The fixed core of a drone's outrunner motor. Zero is its seat on the pod; z runs up the shaft.

Two 13 × 5 × 4 mm bearings carry the shaft, at z = 0.2 to 4.2 and 23.5 to 27.5. Both enter from below with a loose spacer between their outer rings. The upper inner ring, 7.6 mm across, must turn free. The rotor pulls up with 41 N through this stack. Its hub turns above z = 30.

The wound stator has a 16 mm bore, stands from z = 12 to 25 and brings up to 1.4 N·m. Its coils hang to 9.5 between radii 13 and 22. An oval plug under them, 20 mm across x and 5.5 mm along it, comes down at x = 17 and must be held in line with a socket. The 55 mm magnet ring turns above z = 9.5.

Four M3 screws come from below on a 25 mm circle at 45°. It should shed heat into the rotor's wash. 1,600 a year.

The bearings need one true axis, so I turn the part from 6061 and cut both seats in one chucking. The 13 mm bore is open below and ends in a 1 mm lip at z = 27.5. The rotor's pull reaches the lip through the spacer: 41 N / (π × 13 × 1) = 1 MPa. The lip's 11 mm hole clears the inner ring.

The stator is bonded on a 15.95 mm tube and stands on a shoulder at z = 12. Peak torque shears the bond by 0.27 MPa.

Below it, three fins 54 mm across and 1.3 mm thick end at z = 9, half a millimetre under the magnet ring. Four milled windows reach 49 mm, past the 47 mm body between the fins. This leaves three open rings, joined by four 6 mm spokes, with air between them. The spokes carry the M3 threads.

The window toward +x has two flats 20.1 mm apart. They hold the 20 mm plug in line while the bond cures.

The model, in CadQuery:

```python
"""Motor base."""

import math
import cadquery as cq

M3 = 3
BOND = 0.1  # twice the stator's glue gap on a diameter
ROUTED_R = 2.2  # inside corners of the milled windows
LEAD_IN = 0.3
PHASE_PLUG = (20, 5.5)
PHASE_KEY = PHASE_PLUG[0] + 0.1  # one window of the base is so narrow: it clocks the stator by its plug while the bond cures, and guides the socket to it
MOTOR_SCREWS = [(12.5 * math.cos(math.radians(a)), 12.5 * math.sin(math.radians(a))) for a in (45, 135, 225, 315)]
FIN_D, FIN_ROOT, FIN_T, FIN_TOPS = 54, 47, 1.3, (2.8, 5.9, 9)
BASE_HUB, BASE_VENT, SPOKE_W = 19, 49, 6
STEM_D, STEM_TOP, STEM_LIP = 16, 28.5, 1
BEARING_D = 13
RACE_OUT = 11
STATOR_Z = 12


def sectors(inner, outer, spoke, corner, height, key=0):
    """Four windows between spokes that lie at 45 degrees; the one toward +x has two flats, so far apart, if a key is given."""
    windows = cq.Workplane("XY").circle(outer / 2).circle(inner / 2).extrude(height)
    for angle in (45, 135):
        windows = windows.cut(cq.Workplane("XY").rect(2 * outer, spoke).extrude(height).rotate((0, 0, 0), (0, 0, 1), angle))
    for side in (1, -1) if key else ():
        flat = [(key / 2, side * key / 2), (outer, side * key / 2), (outer, side * outer)]
        windows = windows.cut(cq.Workplane("XY").polyline(flat).close().extrude(height))
    return windows.edges("|Z").filter(lambda e: abs(e.Center().y) > 0.1).fillet(corner)


BASE_OUTSIDE = [(FIN_ROOT / 2, 0), *[p for z in FIN_TOPS for p in ((FIN_ROOT / 2, z - FIN_T), (FIN_D / 2, z - FIN_T), (FIN_D / 2, z), (FIN_ROOT / 2, z))][:-1],
                (BASE_HUB / 2, FIN_TOPS[-1]), (BASE_HUB / 2, STATOR_Z), ((STEM_D - BOND / 2) / 2, STATOR_Z), ((STEM_D - BOND / 2) / 2, STEM_TOP - LEAD_IN), ((STEM_D - BOND / 2) / 2 - LEAD_IN, STEM_TOP)]
BASE_BORE = [(BEARING_D / 2 + LEAD_IN, 0), (BEARING_D / 2, LEAD_IN), (BEARING_D / 2, STEM_TOP - STEM_LIP), (RACE_OUT / 2, STEM_TOP - STEM_LIP), (RACE_OUT / 2, STEM_TOP)]

base = (
    cq.Workplane("XZ")
    .polyline(BASE_OUTSIDE + BASE_BORE[::-1])
    .close()
    .revolve(360, (0, 0, 0), (0, 1, 0))
    .cut(sectors(BASE_HUB + 0.4, BASE_VENT, SPOKE_W, ROUTED_R, FIN_TOPS[-1], PHASE_KEY))
    .cut(cq.Workplane("XY").pushPoints(MOTOR_SCREWS).circle(M3 / 2).extrude(FIN_TOPS[-1]))
)

result = base
```
